Turning an outside lever on a compass case must turn a slope arm inside it, and this piece carries the motion through the floor. Heights are from the floor's upper face: the floor is 2 mm thick with a 5 mm hole; the lever, 1.5 mm thick, has its upper face 2.6 mm down and a 5.15 mm hole with flats 4.2 mm apart; the arm, 0.6 mm thick, sits 1.1 mm up and has a 3.82 mm square hole with 0.6 mm corners. An M2.5 screw clamps the arm from above and reaches 2 mm below the datum, the table is 5 mm below it, a finger can put 400 N mm on the lever with the arm at its stop, and the yearly number is 1,500.

It is turned from C260 brass, which can be riveted cold, and the flats and square are then milled.

The body is 4.95 mm across, for a free fit in the floor. At the top is a 3.8 mm square with 0.6 mm corners, which just stays inside that diameter, so a shoulder is left under the arm. The square is 0.5 mm high, 0.1 less than the arm, so the screw clamps the arm and not the spindle's end.

Below, two flats 4 mm apart drive the lever and form a shoulder over it. The stub projects 0.89 mm before it is riveted into a head 6 mm across and 0.5 thick, which stays 0.4 mm off the table.

The bore goes right through and is tapped for 4.6 mm. Torsion at the flats is low. The short square is harder pressed: 400/(4 x 1.3 x 0.5 x 0.65) = 240 MPa, to be proved by test.

CAD program (CadQuery, mm):

```python
"""Spindle. A square for the arm and two flats for the lever, over which the lower end is riveted.

Z = 0 is the table; the floor's upper face is at Z = 5.
"""

from math import pi
import cadquery as cq

FOOT_H = 3
FLOOR_Z = 5
DIAL_T = 0.6
HEAD_H = 0.5
SPINDLE_D = 5
SPINDLE_FLATS = 4
SPINDLE_PLAY = 0.05
SPINDLE_HEAD_D = 6
ARM_SCREW = dict(d=2.5, length=5, head=4.5, high=1.8)  # ISO 1207 M2.5
SQUARE = 3.8
SQUARE_R = 0.6
FRICTION_T = 0.5
WAVE_GAP = 0.6
LEVER_T = 1.5
ARM_T = 0.6
ARM_Z = FLOOR_Z + DIAL_T + FRICTION_T
LEVER_Z = FOOT_H - WAVE_GAP - LEVER_T
SPINDLE_TOP = ARM_Z + ARM_T - 0.1


def double_d(height, play=0):
    flats = cq.Workplane("XY").rect(2 * SPINDLE_D, SPINDLE_FLATS + play).extrude(height)
    return cq.Workplane("XY").circle((SPINDLE_D - SPINDLE_PLAY + play) / 2).extrude(height).intersect(flats)


SPINDLE_CORE, SPINDLE_TAP = 2.05, 4.6  # tapped M2.5
SPINDLE_BLANK_Z = LEVER_Z - HEAD_H * (SPINDLE_HEAD_D**2 - SPINDLE_CORE**2) / (
    4 / pi * double_d(1).val().Volume() - SPINDLE_CORE**2
)
staked = True

low = LEVER_Z if staked else SPINDLE_BLANK_Z
square = (
    cq.Workplane("XY", origin=(0, 0, ARM_Z))
    .rect(SQUARE, SQUARE)
    .extrude(SPINDLE_TOP - ARM_Z)
    .edges("|Z")
    .fillet(SQUARE_R)
)
flats = (
    cq.Workplane("XY", origin=(0, 0, LEVER_Z + LEVER_T))
    .pushPoints([(0, -(SPINDLE_FLATS + 1) / 2), (0, (SPINDLE_FLATS + 1) / 2)])
    .rect(SPINDLE_D, 1)
    .extrude(-SPINDLE_D)
)
spindle = (
    cq.Workplane("XY", origin=(0, 0, low))
    .circle((SPINDLE_D - SPINDLE_PLAY) / 2)
    .extrude(ARM_Z - low)
    .union(square)
    .cut(flats)
)
if staked:
    head = cq.Workplane("XY", origin=(0, 0, LEVER_Z)).circle(SPINDLE_HEAD_D / 2).extrude(-HEAD_H)
    spindle = spindle.union(head)
spindle = spindle.faces(">Z").workplane().cboreHole(SPINDLE_CORE, ARM_SCREW["d"], SPINDLE_TAP)

result = spindle
```
